A gripper jaw passes through a slot in a fixed cover plate, and the slot has to stay covered wherever the jaw stands. Design the cover that travels with the jaw: 1,800 a year, in chips and coolant mist.

Measure along the arm from the gripper's central axis, in mm. The slot runs from 13.6 to 41.4 and is 12.2 wide. The jaw's boss, 21 x 11.4 with 4 mm corners, is centred at 24.5 when closed and moves 6 outward. The plate's top is the sliding face. The jaw's flange is 2.4 above it, and an O-ring of 1.5 cord round the boss has to fit between your part and the flange, lightly squeezed.

Two more jaws with the same covers stand at 120° and close at the same time; the covers must not touch. The plate ends at 49.4, and the cover may pass that by no more than 1.

This is a thin sliding lid that the boss pushes along. Stainless 304 sheet, laser-cut, tumbled and PTFE-coated, gives a smooth face that doesn't rust.

The thickness follows from the seal: 1.2 mm of the 2.4 mm gap leaves 1.2 mm for the 1.5 mm cord, a squeeze of 0.3 mm that keeps the shim on the plate.

It runs from 5.7 to 43.7 mm with the jaw closed. Closed, it overlaps the slot's outer end by 2.3 mm; open, the inner end by 1.9 mm. It is 17.2 mm wide, 2.5 mm more than the slot on each side. Open, it passes the plate's end by 0.3 mm.

The window has 0.25 mm of play round the boss, which the O-ring covers. The inner corners are cut back by 2.4 mm, so that neighbouring shims stay about 3.7 mm apart when closed. The outer corners are rounded to 3 mm.

The model, in build123d:

```python
"""Shim."""

from build123d import *

TOP_Z = 57
JAW_MID = 24.5
BOSS_L = 21
BOSS_W = 11.4
BOSS_R = 4
PLATE_T = 2
PLATE_TOP = TOP_Z + PLATE_T
WINDOW_PLAY = 0.25
SHIM_T, SHIM_W, SHIM_IN, SHIM_OUT, SHIM_CHAMFER, SHIM_CORNER = 1.2, 17.2, 5.7, 43.7, 2.4, 3
OUTWARD = (Align.MIN, Align.CENTER)


def shim_outline():
    with BuildSketch() as outline:
        with Locations((SHIM_IN, 0)):
            Rectangle(SHIM_OUT - SHIM_IN, SHIM_W, align=OUTWARD)
        chamfer(outline.vertices().group_by(Axis.X)[0], SHIM_CHAMFER)
        fillet(outline.vertices().group_by(Axis.X)[-1], SHIM_CORNER)
        with Locations((JAW_MID, 0)):
            RectangleRounded(BOSS_L + 2 * WINDOW_PLAY, BOSS_W + 2 * WINDOW_PLAY, BOSS_R + WINDOW_PLAY, mode=Mode.SUBTRACT)
    return outline.sketch


with BuildPart() as shim:
    extrude(Plane.XY.offset(PLATE_TOP) * shim_outline(), SHIM_T)

result = shim.part
```
